Below each rotor of a spraying drone a tube hangs down, and this part carries two spray nozzles at its end.

Origin: the centre of the tube's lower end; x along the arm, z up.
- Tube: carbon, 22 mm outside, with a 3.4 mm cross hole at z = 14 that runs along y.
- Nozzles: axes at x = -192 and 93, shoulders at z = -21. Above the shoulder is an M10 x 1 stud, 10 mm long, with a nut 16 mm across flats; below it the body is 17 mm across for 24 mm.
- Hoses reach the studs from above, from a tee that the cross hole's screw holds on the -y side.
- Crop or a hand may push a nozzle up or down with 50 N.
- Liquid must not collect in it, and it must bear crop chemicals.

Needed: 1600 a year.

The far nozzle decides the section. 50 N there, 178 mm from the socket's edge, is 8.9 N m. A channel 20 wide and 22 high with 2.5 mm walls, open below, has about 460 mm³ square to its slope, so it sees some 19 MPa. That is modest for PA6-GF30, and an open channel holds no liquid.

The opening also lets the bar come out of a two-part mould along z, without slides. Only the 3.4 mm cross hole is drilled afterwards.

In the middle, a socket takes the tube's last 25 mm, which is glued and then held by a cross screw. From there the two limbs slope down to the nozzles. Each ends in a boss 25 mm across and 24 high, cored from below, that takes the nozzle's body in by 21 mm and leaves 1.1 to 1.5 mm round it. The nozzle's shoulder bears on a 3 mm floor with a 10.4 mm hole. The boss's flat top stands at least 2 mm above the limb's back, so it gives the nut its seat and leaves the stud open to the hose.

The model, in CadQuery:

```python
"""Y bar. Here z is counted from the arm's axis: the tube's lower end is at z = -234."""

import math
import cadquery as cq

CLEAR = {3: 3.4, 4: 4.5, 5: 5.5, 6: 6.6}  # clearance holes
DRAFT = 1
DROP_D = 22
DROP_Z = (-234, -38)
DROP_CUP_D = 27.5
Y_BOLT_Z = -220
NOZZLE_X, Y_APEX, Y_FOOT, Y_CUP_TOP = (-192, 93), -237, -276, -209
Y_W, Y_H, Y_WALL, Y_BOSS_D, Y_BOSS_H = 20, 22, 2.5, 25, 24
NOZZLE_SEAT = Y_FOOT + Y_BOSS_H - 3


def cone(x, d, z0, z1, draft=DRAFT):
    """A boss or cored hole of diameter d at z0, which narrows toward z1."""
    tip = d / 2 - slope(draft) * abs(z1 - z0)
    return (
        cq.Workplane("XZ", origin=(x, 0, 0))
        .polyline([(0, z0), (d / 2, z0), (tip, z1), (0, z1)])
        .close()
        .revolve(360, (0, 0, 0), (0, 1, 0))
    )


def slope(angle):
    return math.tan(math.radians(angle))


def y_underside():
    """The Y bar's lower edge, seen from the side."""
    inner, outer = NOZZLE_X
    boss, cup = Y_BOSS_D / 2 + 0.5, DROP_CUP_D / 2 + 1
    return [(inner - 60, Y_FOOT), (inner + boss, Y_FOOT), (-cup, Y_APEX), (cup, Y_APEX), (outer - boss, Y_FOOT), (outer + 60, Y_FOOT)]


def y_below(reach=100):
    line = y_underside()
    return (
        cq.Workplane("XZ")
        .polyline([*line, (line[-1][0], Y_FOOT - 40), (line[0][0], Y_FOOT - 40)])
        .close()
        .extrude(reach, both=True)
    )


def y_limb(foot, apex, end, inset):
    half = Y_W / 2 - inset
    rise = (apex[1] - foot[1]) / (apex[0] - foot[0])
    (x0, z0), (x1, z1) = [(x, foot[1] + rise * (x - foot[0])) for x in (end, math.copysign(3, end))]
    corners = [(-half - 0.2, -8), (half + 0.2, -8), (half - 0.6, Y_H - inset), (0.6 - half, Y_H - inset)]
    section = cq.Sketch().polygon([*corners, corners[0]]).vertices(">Y").fillet(7 - inset).reset()
    return (
        cq.Workplane(cq.Plane((x0, 0, z0), (0, 1, 0), (1, 0, 0)))
        .placeSketch(section, section.moved(cq.Location((0, z1 - z0, x1 - x0))))
        .loft(ruled=True)
    )


def y_limbs(inset=0):
    """The two sloping channels; with inset, the room under them."""
    line = y_underside()
    return y_limb(line[1], line[2], NOZZLE_X[0], inset).union(y_limb(line[4], line[3], NOZZLE_X[1], inset))


def y_room():
    room = y_limbs(Y_WALL).cut(cone(0, DROP_CUP_D + 1.2, Y_CUP_TOP, Y_APEX - 12, 0.6))
    for x in NOZZLE_X:
        room = room.cut(cone(x, Y_BOSS_D + 0.8, Y_FOOT + Y_BOSS_H + 4, Y_FOOT - 18, 0.6))
        room = room.union(cone(x, Y_BOSS_D - 2 * Y_WALL, Y_FOOT - 1, NOZZLE_SEAT))
    return room


def moulded_y_bar():
    bar = y_limbs().union(cone(0, DROP_CUP_D + 0.4, Y_APEX, Y_CUP_TOP))
    for x in NOZZLE_X:
        bar = bar.union(cone(x, Y_BOSS_D, Y_FOOT, Y_FOOT + Y_BOSS_H))
    bar = bar.cut(y_below()).cut(y_room())
    bar = bar.cut(cone(0, DROP_D + 0.6, Y_CUP_TOP + 3, DROP_Z[0], 0.5))
    for x in NOZZLE_X:
        bar = bar.cut(cone(x, 19.4, Y_FOOT + Y_BOSS_H + 8, Y_FOOT + Y_BOSS_H, 2))  # keeps the room round the nozzle's nut clear; the limbs as drawn lie below it
    nozzle_holes = (
        cq.Workplane("XY", origin=(0, 0, NOZZLE_SEAT))
        .pushPoints([(x, 0) for x in NOZZLE_X])
        .circle(10.4 / 2)
        .extrude(Y_FOOT + Y_BOSS_H - NOZZLE_SEAT)
    )
    return bar.cut(nozzle_holes)


bolt_hole = cq.Workplane("XZ").center(0, Y_BOLT_Z).circle(CLEAR[3] / 2).extrude(DROP_CUP_D, both=True)

result = moulded_y_bar().cut(bolt_hole)
```
